Please design the elastic body of a vacuum cup that lifts oily car sheet, 0.6 to 0.8 mm thick. Heights are from the neck insert's top face, where a hexagon fitting seats.

- **Insert, aluminium:** 25 mm barrel down to -11 mm. Its 33 mm flange, from -6 to -3.5 mm, has six 2.5 mm holes on a 28.5 mm circle, the first at 0°. Below the barrel, a 16.2 mm spigot and an 18 mm barb for the support reach down to -16.5 mm.
- **Sheet support:** 36 mm across, tapering to 35 mm at its top, pushed in from below. It bears on your roof at -8 mm and stops the sheet at -18.4 mm.
- **Stroke:** at least 20 mm before that stop, with self-return.
- **Loads at -90 kPa:** 230 N lift, 364 N sideways on dry sheet. Oiled, at -60 kPa: 150 N sideways.
- **Panels:** domed down to 150 mm radius.
- **Room:** 110 mm across when gripping, 50 mm below the datum.

It works at 10 to 50 °C. We need 20,000 a year.

Oil, wear and large flexing point to polyurethane rubber, 60 Shore A, hot cast round the insert so that it fills the flange holes.

Shear sizes the lip. Sealed at 86 mm, suction at -90 kPa is 523 N, so 364 N needs friction of 0.70, still to be tested. At -60 kPa it is 349 N, so 150 N on oiled sheet needs 0.43, also still to be tested. The rim is 93 mm.

The lip plane lies at -41 mm, which gives 22.6 mm of stroke from a 24° lip and one fold. Walls are 2.8 mm. A solid fold ring, 81.5 mm across and 5 mm high, holds the bellows round. Eight inner beads keep air moving when it is folded.

The waist bore is 43.4 mm as cast, which clears the support by 3.7 mm a side. Vacuum and load draw it in to about 38.5 mm, which still passes the support with about 1.2 mm a side. The core's 64.5 mm bulb must leave through the waist as cast, a 49% stretch. Two slides form the waist outside.

Grooves 0.8 to 1 mm deep drain oil behind a smooth sealing band. The neck ends 0.2 mm below the datum, so the hexagon seats on metal.

The model, in build123d:

```python
"""Bellows cup."""

from math import cos, radians, sin, tan
from build123d import *

LIP_D = 93
SHOULDER_H = 41
LIP_Z = -SHOULDER_H
DRAFT = 1
EDGE = 0.3
RIM_H, RIM_W = 3.9, 1.4
RIM_TOP_R, RIM_FOOT_R, RIM_INNER_R = 1, 0.7, 0.3
LIP_ANGLE, LOWER_ANGLE, UPPER_ANGLE = 24, 29, 33
WAIST_D, WAIST_H, WAIST_R = 48.5, 13.5, 1
FOLD_D, FOLD_H, FOLD_T, FOLD_R = 81.5, 22.6, 5, 1.5
NECK_D, NECK_ROOT_H, NECK_H = 36, 36.6, 40.8
BLEND_R = 3
WALL = 2.8
BAND_D, FOOT_D = 86, 90.6  # the smooth sealing band, a little proud of the cleats
WAIST_INNER_R, FOLD_INNER_R, ROOF_R = 4, 2, 2
ROOF_H = 33  # underside of the neck
RIB_COUNT, RIB_R, RIB_H = 12, 1, 0.6
RIB_FROM_D, RIB_TO_D = 67, 90.2
RIB_RUNOUT_R, RIB_RUNOUT_ANGLE = 20, 16
AIR_RIB_COUNT, AIR_RIB_FROM_D, AIR_RIB_TO_D = 8, 45, 60
AIR_RIB_R, AIR_RIB_H = 0.75, 0.5
TREAD_SECTORS, TREAD_PHASE = 12, -7.5
TREAD_RINGS = (41, 57.5, 69.5, 82.5)  # diameters: run-out in the waist, then the three ring grooves
CHANNEL_W, SIPE_W = 1.8, 1.5
GROOVE_DEPTH, RING_DEPTH = 0.8, 1
GROOVE_FLANK = LIP_ANGLE + DRAFT  # both flanks draw off the core
TREAD_CHANNELS = ((0, 0, 0), (1, 15, 15), (2, 0, 0))
TREAD_SIPES = ((0, 4, 15), (1, 6, 0), (1, 15, 7), (2, 0, 7), (2, 10, 15))  # each has its mirror image
INSERT_D = 25
BARREL_L, LEAD_IN = 11, 0.8
FLANGE_D, FLANGE_T, FLANGE_Z = 33, 2.5, -6  # buried in the neck
KEY_HOLE_COUNT, KEY_HOLE_D, KEY_HOLE_PCD = 6, 2.5, 28.5
SPIGOT_D, SPIGOT_L = 16.2, 2.5
BARB_D, BARB_L, BARB_LAND, RAMP_ANGLE = 18, 3, 0.3, 15
BARB_Z = -BARREL_L - SPIGOT_L
BARB_TIP_D = BARB_D - 2 * (BARB_L - BARB_LAND) * tan(radians(RAMP_ANGLE))
INSERT_END_Z = BARB_Z - BARB_L
CUP_PLANE = Plane((0, 0, LIP_Z), x_dir=(1, 0, 0), z_dir=(0, -1, 0))


def polar(radius, angle):
    return Vector(radius * cos(radians(angle)), radius * sin(radians(angle)))


def lip_cone(depth=0):
    """The lip's upper face, or a cone so deep under it, as (point, angle) in the cup's half section."""
    return Vector(WAIST_D / 2 + WAIST_R, WAIST_H) + polar(WAIST_R + depth, -90 - LIP_ANGLE), -LIP_ANGLE


def lower_cone(depth=0):
    return Vector(WAIST_D / 2 + WAIST_R, WAIST_H) + polar(WAIST_R + depth, 90 + LOWER_ANGLE), LOWER_ANGLE


def upper_cone(depth=0):
    return Vector(NECK_D / 2, NECK_ROOT_H) + polar(depth, -90 - UPPER_ANGLE), -UPPER_ANGLE


def at_diameter(cone, diameter):
    point, angle = cone
    return Vector(diameter / 2, point.Y + (diameter / 2 - point.X) * tan(radians(angle)))


def at_height(cone, height):
    point, angle = cone
    return Vector(point.X + (height - point.Y) / tan(radians(angle)), height)


def crossing(first, second):
    rise = at_diameter(second, 0).Y - at_diameter(first, 0).Y
    return at_diameter(first, 2 * rise / (tan(radians(first[1])) - tan(radians(second[1]))))


def rounded_outline(corners):
    """A face through (point, corner radius) pairs."""
    with BuildSketch() as outline:
        Polygon(*[tuple(Vector(point))[:2] for point, _ in corners], align=None)
        for point, radius in corners:
            if radius:
                fillet(outline.vertices().sort_by_distance(Vector(point))[0], radius)
    return outline.sketch


def groove_section(width, depth):
    """Corners of a groove with leaning flanks; it is so wide at its mouth, which lies on the x axis."""
    flare = depth * tan(radians(GROOVE_FLANK))
    return [(-width / 2 - flare, -depth), (width / 2 + flare, -depth), (width / 2 - flare, depth), (flare - width / 2, depth)]


def tread_sector(sole, rings, channels, sipes):
    """The radial channels and slanted sipes of one sector, sunk square into the cone that is the sole."""
    runs = [(*run, CHANNEL_W) for run in channels]
    runs += [(row, side * inner, side * outer, SIPE_W) for row, inner, outer in sipes for side in (1, -1)]
    into = polar(1, 90 + sole[1])
    floor = (sole[0] + into * GROOVE_DEPTH, sole[1])
    with BuildPart() as sector:
        for row, inner, outer, width in runs:
            start = CUP_PLANE.from_local_coords(at_diameter(sole, rings[row])).rotate(Axis.Z, inner)
            end = CUP_PLANE.from_local_coords(at_diameter(sole, rings[row + 1])).rotate(Axis.Z, outer)
            normal = Vector(into.X, 0, into.Y).rotate(Axis.Z, (inner + outer) / 2)
            with BuildSketch(Plane(start, x_dir=normal.cross(end - start), z_dir=end - start)):
                Polygon(*groove_section(width, GROOVE_DEPTH + EDGE), align=None)
            extrude(amount=(end - start).length)
        with BuildSketch(CUP_PLANE):
            Polygon(at_diameter(floor, 0), at_diameter(floor, LIP_D), (LIP_D / 2, NECK_H), (0, NECK_H), align=None)
        revolve(axis=Axis.Z, mode=Mode.SUBTRACT)
    return sector.part


def lip_rib():
    """A round bead on top of the lip: it starts at the rim and dives into the cone short of the waist."""
    centre_line = lip_cone(RIB_R - RIB_H)
    start, bend = at_diameter(centre_line, RIB_TO_D), at_diameter(centre_line, RIB_FROM_D)
    tip = bend - polar(RIB_RUNOUT_R, 90 - LIP_ANGLE) + polar(RIB_RUNOUT_R, 90 - LIP_ANGLE + RIB_RUNOUT_ANGLE)
    start, bend, tip = (CUP_PLANE.from_local_coords(point) for point in (start, bend, tip))
    with BuildPart() as rib:
        with BuildLine() as path:
            Line(start, bend)
            TangentArc(bend, tip, tangent=bend - start)
        with BuildSketch(Plane(path.line @ 0, x_dir=(0, 1, 0), z_dir=path.line % 0)):
            Circle(RIB_R)
        sweep(path=path.line)
    return rib.part


def air_rib():
    """A low bead inside the upper cone that keeps an air way open in the folded bellows."""
    centre_line = upper_cone(WALL + AIR_RIB_H - AIR_RIB_R)
    start, end = (CUP_PLANE.from_local_coords(at_diameter(centre_line, d)) for d in (AIR_RIB_FROM_D, AIR_RIB_TO_D))
    with BuildPart() as rib:
        with BuildSketch(Plane((start + end) / 2, x_dir=end - start, z_dir=CUP_PLANE.z_dir)):
            SlotCenterToCenter((end - start).length, 2 * AIR_RIB_R)
            split(bisect_by=Plane.XZ, keep=Keep.BOTTOM)
        revolve(axis=Axis(start, end - start))
    return rib.part


def cup_skin():
    """The cup's outside as one solid: rim, ribbed lip, waist, fold ring, upper cone and neck."""
    fold_bottom, fold_top = FOLD_H - FOLD_T / 2, FOLD_H + FOLD_T / 2
    with BuildPart() as skin:
        with BuildSketch(CUP_PLANE):
            add(rounded_outline([
                ((0, 0), 0),
                ((LIP_D / 2, 0), RIM_FOOT_R),
                ((LIP_D / 2, RIM_H), RIM_TOP_R),
                ((LIP_D / 2 - RIM_W, RIM_H), RIM_INNER_R),
                (at_diameter(lip_cone(), LIP_D - 2 * RIM_W - RIM_INNER_R), 0),
                (crossing(lip_cone(), lower_cone()), WAIST_R),
                (at_height(lower_cone(), fold_bottom), BLEND_R),
                ((FOLD_D / 2, fold_bottom), FOLD_R),
                ((FOLD_D / 2, fold_top), FOLD_R),
                (at_height(upper_cone(), fold_top), BLEND_R),
                ((NECK_D / 2, NECK_ROOT_H), BLEND_R),
                ((NECK_D / 2, NECK_H), 0),
                ((0, NECK_H), 0)]))
        revolve(axis=Axis.Z)
        with PolarLocations(0, RIB_COUNT):
            add(lip_rib())
    return skin.part


def cup_chamber():
    """The air inside the cup, with the grooves of the tread."""
    sole = lip_cone(WALL)
    with BuildPart() as chamber:
        # Sealing band, underside of the lip, waist, fold and roof
        with BuildSketch(CUP_PLANE):
            add(rounded_outline([
                ((0, 0), 0),
                ((FOOT_D / 2, 0), 0),
                (at_diameter(sole, BAND_D), BLEND_R),
                (crossing(lower_cone(WALL), sole), WAIST_INNER_R),
                (crossing(upper_cone(WALL), lower_cone(WALL)), FOLD_INNER_R),
                (at_height(upper_cone(WALL), ROOF_H), ROOF_R),
                ((0, ROOF_H), 0)]))
            with Locations(*[at_diameter(sole, diameter) for diameter in TREAD_RINGS[1:]]):
                Polygon(*groove_section(CHANNEL_W, RING_DEPTH), align=None, rotation=-LIP_ANGLE)
        revolve(axis=Axis.Z)
        with PolarLocations(0, TREAD_SECTORS, TREAD_PHASE):
            add(tread_sector(sole, TREAD_RINGS, TREAD_CHANNELS, TREAD_SIPES))
        with PolarLocations(0, AIR_RIB_COUNT, -90):
            add(air_rib(), mode=Mode.SUBTRACT)
    return chamber.part


def insert_blank():
    """The insert's outside with its keying holes: the room that it takes in the neck."""
    with BuildPart() as blank:
        with BuildSketch(Plane.XZ):
            Polygon(
                (0, INSERT_END_Z), (BARB_TIP_D / 2, INSERT_END_Z),
                (BARB_D / 2, BARB_Z - BARB_LAND), (BARB_D / 2, BARB_Z),
                (SPIGOT_D / 2, BARB_Z), (SPIGOT_D / 2, -BARREL_L),
                (INSERT_D / 2 - LEAD_IN, -BARREL_L), (INSERT_D / 2, -BARREL_L + LEAD_IN),
                (INSERT_D / 2, FLANGE_Z), (FLANGE_D / 2, FLANGE_Z),
                (FLANGE_D / 2, FLANGE_Z + FLANGE_T), (INSERT_D / 2, FLANGE_Z + FLANGE_T),
                (INSERT_D / 2, 0), (0, 0), align=None)
            chamfer(vertices().group_by(Axis.X)[-1], EDGE)
        revolve(axis=Axis.Z)
        with BuildSketch(Plane.XY.offset(FLANGE_Z)):
            with PolarLocations(KEY_HOLE_PCD / 2, KEY_HOLE_COUNT):
                Circle(KEY_HOLE_D / 2)
        extrude(amount=FLANGE_T, mode=Mode.SUBTRACT)
    return blank.part


with BuildPart() as cup:
    add(cup_skin())
    add(cup_chamber(), mode=Mode.SUBTRACT)
    add(insert_blank(), mode=Mode.SUBTRACT)

result = cup.part
```
